We need the press frame of an air-powered steel-strapping tool, 1,200 a year. Origin: press axis at the sole; x along the strap, y away from the open side, z up, in mm.

- Cylinder, bore 105: seats at z 89, M5 screws at (±45, ±45), three from above into this part, the one at (45, 45) from below into the cylinder. Its piston stops at z 93.
- Return springs, 20 across: stand at (0, ±28), z 66.
- Base: bolts on at z 20 with M10 at x −12, 9.5, 28.5, y 25; 6 mm dowels at (±24, 41).
- Die carrier, 55.94 × 27.94: slides 5.6, top at z 43.5.
- Two levers, 27.4 wide, reaching x ±46.4 at z 75: pivot on pins, 11 mm in the levers and 9 mm in this frame, at x ±20, z 51, each pushing up here with 15.5 kN.
- Removable side plate on y −14: pushes up at z 61 with 31 kN.
- Die spring, 20 across, 1,240 N: stands at (0, −3), z 50.
- Feed unit: swings on a 10 mm shaft at x 46, z 54, with 12 kN.

Strap guide, hanger and stop screw also fix here, and so does the lower end of the 8 mm bow that the tool hangs by: at x −37.5, y 20, z 52, with an M5 screw at y 36. Expect oil mist and scale.

The frame carries concentrated pin loads and has a box, a funnel and an ear in one body. I make it an investment casting in steel, mill the fitting faces, ream the pin holes and nickel plate the rest.

The linkage goes in assembled from above. The near side is open for its pivot pins, and the side plate then closes it. Below z 37.5 the walls guide the carrier in a 56 × 28 mm channel. Above that the room widens for the levers and opens into a funnel under the piston.

The back wall is 18 mm thick. With about 13.7 mm of plain pin in it, 15,500 / (9 × 13.7) gives 126 MPa. Two 8.5 mm gussets run back to y 50 and stiffen the C-shaped frame where the base pulls on it.

A 4 mm spigot centres the cylinder and stops the piston. A 5 mm hole vents the room below the piston. A shelf across the lever room carries the die spring, with a clear hole for its guide stem.

The part in CadQuery (millimetres):

```python
"""Press housing."""

import cadquery as cq
from math import asin, atan2, cos, hypot, sin, sqrt

BASE_SCREWS = [(x, 25) for x in (-12, 9.5, 28.5)]
BASE_DOWELS, DOWEL_D = [(-24, 41), (24, 41)], 6  # keep the punch in line with the die
BOX, ROOM, ROOM_BACK, WALL_Y, BACK_Y, FOOT_Z, THROAT_Z, GUSSET = 37.5, 14, 14.3, 32, 50, 31, 20, 29
CONE_R, CONE_Z, FLANGE_Z, JOINT_Z, SPIGOT_Z, FLOOR_Z, RELIEF_Z = 44, 61, 78, 89, 93, 69, 65
GUIDE_X, GUIDE_Z, SPOT = 28, 37.5, 0.5  # a spot face is this deep
LEVER_ROOM = [(GUIDE_X, GUIDE_Z), (32.2, 40.8), (35, 45), (35, 62.2), (44, 69.4), (47.3, 73), (47.3, SPIGOT_Z + 5)]
SHELF_W, SHELF_Y, SHELF_Z = 23, -13.5, (44.5, 50.5)  # carries the die spring
PLATE_Y = -22
PLATE_SCREWS = [(-33, 36.5), (33, 36.5)]
HANGER, HANGER_Y, VENT_X, VENT_Z = (47, 73), -42, 14, 83
PIN_X = 20
PIVOT_Z = 51
PIN_DS = (10, 11, 9)
GRIP = 0.02
CAP_Y = -3
CAP_STEM = 10
BELL_R = 61
BORE = 105
LUG = 45
LUG_SQUARE = 102
LUGS = [(-LUG, -LUG), (LUG, -LUG), (-LUG, LUG)]
SKIRT_R = 49
RETURN_SPRINGS, RETURN_SEAT = [(0, -28), (0, 28)], 66
BOW_Y = 20
ROCKER_AT = (46, 54)
ROCKER_D = 10
EAR_PLAY = 0.1
EAR_PAD = 15.5
GEAR_Y = 5
STOP_AT = (39, 40)
FRONT_GUIDE_SCREWS = [(-4, 26), (7, 26)]
BOW_D = 8
BOW_END_Z = 52
LUG_REACH = 16  # from the bow's lower end to the screw that holds it
UP, DOWN, AHEAD, ASTERN, NEAR, FAR = (0, 0, 1), (0, 0, -1), (-1, 0, 0), (1, 0, 0), (0, -1, 0), (0, 1, 0)
PITCHES = {3: 0.5, 4: 0.7, 5: 0.8, 6: 1, 10: 1.5}


def side(y):
    """The plane at y, seen from the open side: x to the right, z up."""
    return cq.Workplane("XZ", origin=(0, y, 0))


def lathe(profile):
    """A round body from its (radius, z) outline."""
    return cq.Workplane("XZ").polyline(profile).close().revolve(360, (0, 0, 0), (0, 1, 0))


def bore(at, along, d, depth, mouth=0, mouth_depth=0, countersink=0, flat=False):
    """The tool for a drilled hole, which may have a wider mouth or a countersink."""
    r, mouth_r = d / 2, (mouth or d) / 2
    profile = [(0, -2)]
    if countersink:
        profile += [(countersink / 2 + 2, -2), (mouth_r, countersink / 2 - mouth_r)]
    else:
        profile += [(mouth_r, -2)]
    if mouth:
        profile += [(mouth_r, mouth_depth), (r, mouth_depth)]
    profile += [(r, depth), (0, depth + (0 if flat else 0.6 * r))]
    return lathe(profile).val().moved(cq.Location(cq.Plane(at, normal=along)))


def tapped(at, along, size, length):
    pitch = PITCHES[size]
    return bore(at, along, round(size - pitch, 1), length + 2 * pitch, size, length)


def reamed(at, along, d, depth):
    return bore(at, along, round(d - 0.2, 1), depth, d, depth - 0.5)


def belt(plane, *wheels):
    """The outline of a belt laid anticlockwise round circles (x, y, radius)."""
    runs = []
    for (x0, y0, r0), (x1, y1, r1) in zip(wheels, wheels[1:] + wheels[:1]):
        heading = atan2(y1 - y0, x1 - x0) - asin((r1 - r0) / hypot(x1 - x0, y1 - y0))
        out_x, out_y = sin(heading), -cos(heading)
        runs.append(((x0 + out_x * r0, y0 + out_y * r0), (x1 + out_x * r1, y1 + out_y * r1)))
    outline = plane.moveTo(*runs[0][0])
    for (_, b), (c, _) in zip(runs, runs[1:] + runs[:1]):
        outline = outline.lineTo(*b)
        if hypot(c[0] - b[0], c[1] - b[1]) > 1e-6:
            outline = outline.tangentArcPoint(c, relative=False)
    return outline.close()


def mirrored(points):
    return points + [(-x, z) for x, z in reversed(points)]


def flange():
    plane = cq.Workplane("XY", origin=(0, 0, FLANGE_Z))
    thickness = JOINT_Z - FLANGE_Z
    square = plane.rect(LUG_SQUARE, LUG_SQUARE).extrude(thickness).edges("|Z").fillet(5)
    return (
        plane.circle(BELL_R).extrude(thickness)
        .union(square)
        .edges("|Z")
        .filter(lambda e: abs(hypot(e.Center().x, e.Center().y) - BELL_R) < 0.01 and abs(e.Center().y) > 1)
        .fillet(10)
    )


def funnel():
    return lathe([(0, FLOOR_Z), (38, FLOOR_Z), (SKIRT_R, 80), (SKIRT_R, SPIGOT_Z + 5), (0, SPIGOT_Z + 5)])


def lever_room():
    room = side(ROOM_BACK).polyline(mirrored(LEVER_ROOM)).close().extrude(ROOM_BACK + ROOM + 1)
    throat = side(ROOM).polyline(mirrored([(GUIDE_X, 0), (GUIDE_X, GUIDE_Z)])).close().extrude(2 * ROOM)
    return room.union(throat)


def press_housing_body():
    """The body before its holes, with the milled faces at finished size; the casting needs stock on them."""
    cone = lathe([(0, CONE_Z), (CONE_R, CONE_Z), (BELL_R - 1, FLANGE_Z), (0, FLANGE_Z)])
    spigot = cq.Workplane("XY", origin=(0, 0, JOINT_Z)).circle(BORE / 2 - 0.04).extrude(SPIGOT_Z - JOINT_Z)
    # room for the rocker
    rocker_room = (
        side(0)
        .polyline([(BOX + 1, CONE_Z), (BELL_R, CONE_Z), (BELL_R, RELIEF_Z), (CONE_R, RELIEF_Z)])
        .close()
        .extrude(BELL_R, both=True)
    )
    jaw_box = cq.Workplane("XY", origin=(0, -ROOM, THROAT_Z)).box(
        2 * BOX, BACK_Y + ROOM, FLANGE_Z - THROAT_Z, centered=(True, False, False)
    )
    # the side plate bears up against this face
    plate_stop = cq.Workplane("XY", origin=(0, PLATE_Y, CONE_Z)).box(
        2 * BOX - 6, -PLATE_Y, 2, centered=(True, False, False)
    )
    # recess between the gussets
    recess = (
        side(WALL_Y)
        .center(0, (FOOT_Z + CONE_Z) / 2)
        .rect(2 * GUSSET, CONE_Z - FOOT_Z - 1)
        .extrude(-BELL_R)
        .edges("|Y")
        .fillet(3)
    )
    # ear for the rocker's shaft
    ear = belt(
        side(GEAR_Y - 1), (*ROCKER_AT, 9.5), (ROCKER_AT[0] + 4, 72, 0), (BOX - 1, 72, 0), (BOX - 1, 42, 0)
    ).extrude(GEAR_Y + ROOM - 2)
    ear_pad = side(GEAR_Y - EAR_PLAY).moveTo(*ROCKER_AT).circle(EAR_PAD / 2).extrude(GEAR_Y - EAR_PLAY + ROOM)
    hanger = belt(
        side(HANGER_Y), (*HANGER, 5), (HANGER[0] + 5, FLANGE_Z + 1, 0), (HANGER[0] - 5, FLANGE_Z + 1, 0)
    ).extrude(-20)
    shelf = belt(
        cq.Workplane("XY", origin=(0, 0, SHELF_Z[0])),
        (0, SHELF_Y + SHELF_W / 2, SHELF_W / 2), (SHELF_W / 2, ROOM + 2, 0), (-SHELF_W / 2, ROOM + 2, 0),
    ).extrude(SHELF_Z[1] - SHELF_Z[0])
    return (
        flange()
        .union(cone)
        .union(spigot)
        .cut(rocker_room)
        .union(jaw_box)
        .union(plate_stop)
        .cut(recess)
        .union(ear)
        .union(ear_pad)
        .union(hanger)
        .cut(funnel())
        .cut(lever_room())
        .union(shelf)
    )


HOUSING_TOP_HOLES = [
    *[tapped((x, y, JOINT_Z), DOWN, 5, 13) for x, y in LUGS],
    bore((LUG, LUG, JOINT_Z), DOWN, 5.5, 13),
    *[bore((x, y, FLOOR_Z + 1), DOWN, 21, FLOOR_Z + 1 - RETURN_SEAT, flat=True) for x, y in RETURN_SPRINGS],
    bore((0, CAP_Y, SHELF_Z[1]), DOWN, CAP_STEM + 0.5, SHELF_Z[1] - SHELF_Z[0] + 1),
    bore((0, CAP_Y, SHELF_Z[1]), DOWN, 20, SPOT, flat=True)]
HOUSING_SOLE_HOLES = [
    *[tapped((x, y, THROAT_Z), UP, 10, 18) for x, y in BASE_SCREWS],
    *[reamed((x, y, THROAT_Z), UP, DOWEL_D - GRIP, FOOT_Z - THROAT_Z + 2) for x, y in BASE_DOWELS],
    bore((LUG, LUG, FLANGE_Z - 2), UP, 10, 2 + SPOT, flat=True)]  # seat of the flange screw
HOUSING_SIDE_HOLES = [
    *[reamed((x, ROOM_BACK, PIVOT_Z), FAR, PIN_DS[2], WALL_Y - ROOM + 2) for x in (-PIN_X, PIN_X)],
    *[bore((x, ROOM_BACK, PIVOT_Z), FAR, 13, SPOT, flat=True) for x in (-PIN_X, PIN_X)],
    reamed((ROCKER_AT[0], -ROOM, ROCKER_AT[1]), FAR, ROCKER_D, 21),
    *[tapped((x, -ROOM, z), FAR, 5, 14) for x, z in PLATE_SCREWS]]
HOUSING_BACK_HOLES = [bore((x, WALL_Y, PIVOT_Z), NEAR, 16, SPOT, flat=True) for x in (-PIN_X, PIN_X)]
HOUSING_JIG_HOLES = [
    tapped((HANGER[0], HANGER_Y, HANGER[1]), FAR, 5, 10),
    # vents the room under the piston
    bore((VENT_X, -sqrt(BELL_R ** 2 - VENT_X ** 2), VENT_Z), FAR, 5, 16, countersink=7),
    bore((-BOX, BOW_Y, BOW_END_Z), ASTERN, BOW_D + 0.5, 8),
    tapped((-BOX, BOW_Y + LUG_REACH, BOW_END_Z), ASTERN, 5, 10.5),
    tapped((BOX, *STOP_AT), AHEAD, 6, 11),
    *[tapped((-BOX, y, z), ASTERN, 4, 6.2) for y, z in FRONT_GUIDE_SCREWS]]

housing = press_housing_body()
for tool in HOUSING_TOP_HOLES + HOUSING_SOLE_HOLES + HOUSING_SIDE_HOLES + HOUSING_BACK_HOLES + HOUSING_JIG_HOLES:
    housing = housing.cut(tool)

result = housing
```
